A small exciter on the alternator's shaft supplies the main field with 11 A at 92 V at 1,500 rpm, and this part is its fixed, eight-pole magnetic ring. It is held in a bracket's seat, 190 across with a shoulder at its end, and surrounds an armature 120 across and 65 long with an air gap of 0.5. Each pole carries a direct-current coil, wound in place, with sides 10.5 thick and 14.5 high on 0.5 of paper, and two like poles also hold a magnet 60 × 8 × 4 that starts the voltage without a battery; make 1,200 a year.

The flux in this ring is almost steady, so an ordinary grade in 0.65 sheet is enough. A hundred identical stampings make the 65 length. They are welded into a stack and ground to 190.08, which gives the bracket's seat 0.08 of interference. The torque is small: 11 × 92 / 157 = 6.4 N m.

The poles are 28 wide, with shoes of 40 that support the coils' paper and spread the flux. Between the shoes 6.7 stays open for the winding needle. The yoke's bore is 170: a coil's outer corner lies 83.8 from the axis and so clears it by 1.2.

The bore of 121 gives the air gap. Two opposite poles have a groove 8.2 wide, with its floor 65 from the axis. Opposite poles are four steps apart, so they are alike. A magnet 4 thick then lies 0.5 behind the bore, where the armature can't touch it.

The part in build123d (millimetres):

```python
"""Exciter stator."""

from build123d import *

SHRINK = 0.08
EXCITER_X = (472, 537)
EXCITER_D = 190
EXCITER_BORE = 121
EXCITER_POLES = 8
EXCITER_POLE_W = 28
EXCITER_COIL_Z = (65, 80)
YOKE_BORE = 170
MAGNET_SIZE, MAGNET_FLOOR, MAGNET_PLAY = (60, 8, 4), 65, 0.2  # in the faces of two like poles of the exciter; they alone excite about an eighth of the rated voltage
X = Vector(1, 0, 0)
Y = Vector(0, 1, 0)
CUT = Mode.SUBTRACT


def across(axis, at):
    """The sketch plane square to an axis: (y, z) across X, (x, z) across Y, (x, y) across Z."""
    return Plane.YZ.offset(at) if axis == X else Plane.XZ.offset(-at) if axis == Y else Plane.XY.offset(at)


stock = 0

with BuildPart() as core:
    with BuildSketch(across(X, EXCITER_X[0])):
        Circle((EXCITER_D + SHRINK) / 2 + stock)
        Circle(YOKE_BORE / 2, mode=CUT)
        with PolarLocations(YOKE_BORE / 2 - 15, EXCITER_POLES):
            Rectangle(34, EXCITER_POLE_W)
        with PolarLocations(EXCITER_COIL_Z[0] - 5, EXCITER_POLES):  # shoes
            Rectangle(10, 40)
        Circle(EXCITER_BORE / 2, mode=CUT)
        Rectangle(MAGNET_SIZE[1] + MAGNET_PLAY, 2 * MAGNET_FLOOR, mode=CUT)
    extrude(amount=EXCITER_X[1] - EXCITER_X[0])

result = core.part
```
